Insulates the end of a servo stator and supports the end turns. The same piece serves both ends. Datum: the stack's end face and the shaft axis.
- Stack: 98 mm outside, 58 mm bore, twelve teeth 7 mm wide, slots from 30.8 to 44.5 mm radius with 3 mm mouths. Slot films stand out 2.5 mm.
- Housing bore round it: 97 mm. Rotor inside: 56.6 mm.
- Coils: 1.16 mm wire, needle-wound on each tooth under tension; the first turn's inside bends at 3.85 mm radius about the film's end.
- At the rear, a ring board lies 14 mm from the stack: 61.4 mm hole, 92 mm outside, 1.6 mm thick. It needs support and centring.
- 220 V, winding at about 120 °C, flame-retardant.
- 20,000 a year.

Twelve saddles, a fence and posts in one insulating piece call for injection moulding. Glass-filled PA6 in a V0 grade resists the wire's pull when hot.

A 1.5 mm plate, 96 mm outside, covers yoke and teeth and clears the 97 mm housing by 0.5 mm all round. On each tooth a round saddle rises to 6.35 mm, which is the 2.5 mm film plus the 3.85 mm bend, so the first turn rests on it and not on a steel edge. The saddles are cored from below to keep the walls even.

A fence 16 mm high keeps the coils out of the bore. Its inside is 58.3 mm, clear of the rotor, and its drafted outside fits the board's hole with about 0.2 mm to spare. Twelve posts, 14 mm high, carry the board. The fence is open at each slot mouth so that the needle can pass.

The part in CadQuery (millimetres):

```python
"""End insulator."""

import math
import cadquery as cq

DRAFT = 1
TEETH = 12
TOOTH_W = 7
SLOT_FROM = 30.8
SLOT_TO = 44.5
SLOT_MOUTH = 3
SLOT_CORNER = 0.6
LINER_T = 0.35
CREEPAGE = 2.5
INSULATOR_T, INSULATOR_OD, INSULATOR_ID, FENCE_T, FENCE_H, POST_H = 1.5, 96, 58.3, 1.3, 16, 14


def tan(degrees):
    return math.tan(math.radians(degrees))


def slot_corners():
    """A slot between two parallel-sided teeth, lying along x, as (x, y)."""
    half = 180 / TEETH
    side = [(x, x * tan(half) - TOOTH_W / 2 / math.cos(math.radians(half))) for x in (SLOT_FROM, SLOT_TO)]
    return [(x, -y) for x, y in side] + side[::-1]


def arch(foot, shoulder, height, corner):
    """A sketch of a drafted arch, given by its half widths, with round top corners."""
    points = [(-foot[0], foot[1]), foot, (shoulder, height), (-shoulder, height)]
    return cq.Sketch().polygon(points + points[:1]).vertices(">Y").fillet(corner)


def around(body, start=0):
    """One copy of the body per tooth, turned about the axis."""
    shape = body.val()
    return cq.Workplane("XY").polarArray(0, start, 360, TEETH).eachpoint(lambda loc: shape.moved(loc))


inner, crown, saddle = INSULATOR_ID / 2, CREEPAGE + LINER_T + TOOTH_W / 2, TOOTH_W / 2 - 0.05
lean = FENCE_H * tan(DRAFT)

# a plate over the yoke and teeth, with a fence that keeps the coils out of the bore and centres the connection board
insulator = (
    cq.Workplane("XZ")
    .polyline([(inner, 0), (INSULATOR_OD / 2, 0), (INSULATOR_OD / 2 - 0.1, INSULATOR_T),
               (inner + FENCE_T + lean, INSULATOR_T), (inner + FENCE_T, FENCE_H), (inner + lean, FENCE_H)])
    .close()
    .revolve(360, (0, 0, 0), (0, 1, 0))
)
corners = slot_corners()
slot = (
    cq.Workplane("XY")
    .placeSketch(cq.Sketch().polygon(corners + corners[:1]).vertices().fillet(SLOT_CORNER))
    .extrude(FENCE_H)
)
mouth = (
    cq.Workplane("YZ", origin=(inner - 1, 0, 0))
    .polyline([(-SLOT_MOUTH / 2, 0), (SLOT_MOUTH / 2, 0), (SLOT_MOUTH / 2 + lean, FENCE_H),
               (-SLOT_MOUTH / 2 - lean, FENCE_H)])
    .close()
    .extrude(2 * SLOT_MOUTH)
)
insulator = insulator.cut(around(slot, 180 / TEETH)).cut(around(mouth, 180 / TEETH))

# each tooth has a round saddle, cored from below, and a post that carries the board
post = (
    cq.Workplane("XY", origin=(SLOT_TO, 0, 1))
    .rect(FENCE_T + lean, TOOTH_W - 1, centered=(False, True))
    .extrude(POST_H - 1, taper=DRAFT)
)
tooth = (
    cq.Workplane("YZ", origin=(inner + 0.5, 0, 0))
    .placeSketch(arch((saddle, 1), saddle - 0.1, crown, saddle - 0.2))
    .extrude(SLOT_TO - inner)
    .union(post)
)
hollow = saddle - FENCE_T
pocket_ends = (
    cq.Workplane("XZ")
    .polyline([(SLOT_FROM + 0.1, 0), (SLOT_TO - 0.5, 0), (SLOT_TO - 0.7, crown), (SLOT_FROM + 0.3, crown)])
    .close()
    .extrude(TOOTH_W, both=True)
)
pocket = (
    cq.Workplane("YZ", origin=(SLOT_FROM, 0, 0))
    .placeSketch(arch((hollow, 0), hollow - 0.2, crown - FENCE_T, hollow - 0.3))
    .extrude(SLOT_TO - SLOT_FROM)
    .intersect(pocket_ends)
)

result = insulator.union(around(tooth)).cut(around(pocket))
```
